The electronics of a wafer case sit in a round module on the outside of its lid. This part ties them to the lid. Datum: the lid's flat outer face, z = 0, positive outwards, on the module's axis.

- A coil head inside the lid offers four blind bosses with pilots for 2.2 mm screws, at radius 17.6 mm, at 45° and every 90° from there. The chassis and coil head clamp the lid between them.
- Coil leads emerge around x = 7 mm and go on to the board.
- Circuit board: inner face at z = 8 mm, 1.6 mm thick. It has 3.4 mm holes at radius 50 mm on both axes, and 2.4 mm holes at (−12, ±55).
- The housing presses on the board's far side at the four larger holes and must come off while the board stays fixed.
- Housing: brim at z = 5.3 mm, with a locating ring of 148.2 mm bore.
- 2,000 a year.

Two sets of fixings are needed, since the housing has to come off without freeing the board. I mould a polycarbonate disc, 147 mm across and 2 mm thick, with six posts that rise to the board at z = 8.

The four at radius 50 are 6 mm thick and take the housing's 2.9 mm thread-forming screws. The two at (−12, ±55) are 4.8 mm thick and hold the board alone with 2.2 mm screws. Both sizes are about twice the screw's diameter. The cored pilots run down into the disc and stop 1.4 mm short of the lid, which gives thread length without taller posts.

Four 2.6 mm holes pass the coil head's screws, and a 9 mm hole at x = 7 passes the leads.

A rim stiffens the disc and ends 0.2 mm short of the housing's brim. Its diameter leaves 0.6 mm all round inside the locating ring.

The model, in FreeCAD:

```python
"""Chassis. Here z points into the case and the lid's flat outer face is at z = -12, so the brief's z is -12 - z."""

from math import cos, pi, radians, sin, tan

import FreeCAD as App
import Part
from FreeCAD import Vector

WALL = 2
DRAFT = 2
BLEND = 1
ROOT = 0.5
PLAY = 0.2
RIB_DRAFT = 0.6
ROOF_Z = -10
CHANNEL_Z = -15
BOSS_R = 17.6
BOSS_D = 4.8
LEAD_X = 7
CHASSIS_D = 147
BOARD_Z = -20
WIRE_HOLE = 9
POST_R = 50
POST_D = 6
FIXING_AT = (-12, 55)
SHORT_SCREW, SMALL_SCREW, LARGE_SCREW = (2.2, 6.5, 4.2, 1.8), (2.2, 8, 4.2, 1.8), (2.9, 9.5, 5.5, 2.4)  # d, length, head, head height
PILOT = 0.88  # mouth of a cored hole over the screw's diameter
CHASSIS_Z = ROOF_Z - 2 * WALL
BRIM_Z = CHANNEL_Z - WALL - 0.3


def polar(r, angle):
    a = radians(angle)
    return r * cos(a), r * sin(a)


def drafted(d, z0, z1, at=(0, 0), blend=0, draft=DRAFT):
    """A disc extruded from z0 to z1 with draft, its far edge rounded."""
    height = abs(z1 - z0)
    solid = Part.makeCone(d / 2, d / 2 - height * tan(radians(draft)), height,
                          Vector(at[0], at[1], z0), Vector(0, 0, 1 if z1 > z0 else -1))
    if blend:
        solid = solid.makeFillet(blend, [e for e in solid.Edges if abs(e.CenterOfMass.z - z1) < 0.01])
    return solid


BOSSES = [polar(BOSS_R, 45 + 90 * k) for k in range(4)]
POSTS = [polar(POST_R, 90 * k) for k in range(4)]
FIXINGS = [(FIXING_AT[0], s * FIXING_AT[1]) for s in (1, -1)]

chassis = drafted(CHASSIS_D, BRIM_Z + PLAY, CHASSIS_Z + WALL, blend=BLEND)
chassis = chassis.cut(drafted(CHASSIS_D - 2 * WALL, BRIM_Z + PLAY, CHASSIS_Z, blend=0.5))

# four posts for the housing's screws, two for the board's
for d, screw, places in ((POST_D, LARGE_SCREW, POSTS), (BOSS_D, SHORT_SCREW, FIXINGS)):
    chassis = chassis.multiFuse([drafted(d, CHASSIS_Z, BOARD_Z, at, draft=1) for at in places]).removeSplitter()
    roots = [e for e in chassis.Edges
             if abs(e.CenterOfMass.z - CHASSIS_Z) < 0.01 and abs(e.Length - pi * d) < 0.01]
    chassis = chassis.makeFillet(ROOT, roots)
    chassis = chassis.cut([drafted(PILOT * screw[0], BOARD_Z, CHASSIS_Z + 0.6, at, draft=RIB_DRAFT) for at in places])

holes = [Part.makeCylinder(SMALL_SCREW[0] / 2 + PLAY, WALL + 2, Vector(x, y, CHASSIS_Z - 1)) for x, y in BOSSES]
holes.append(Part.makeCylinder(WIRE_HOLE / 2, WALL + 2, Vector(LEAD_X, 0, CHASSIS_Z - 1)))
chassis = chassis.cut(holes)

result = chassis
Part.show(result)
```
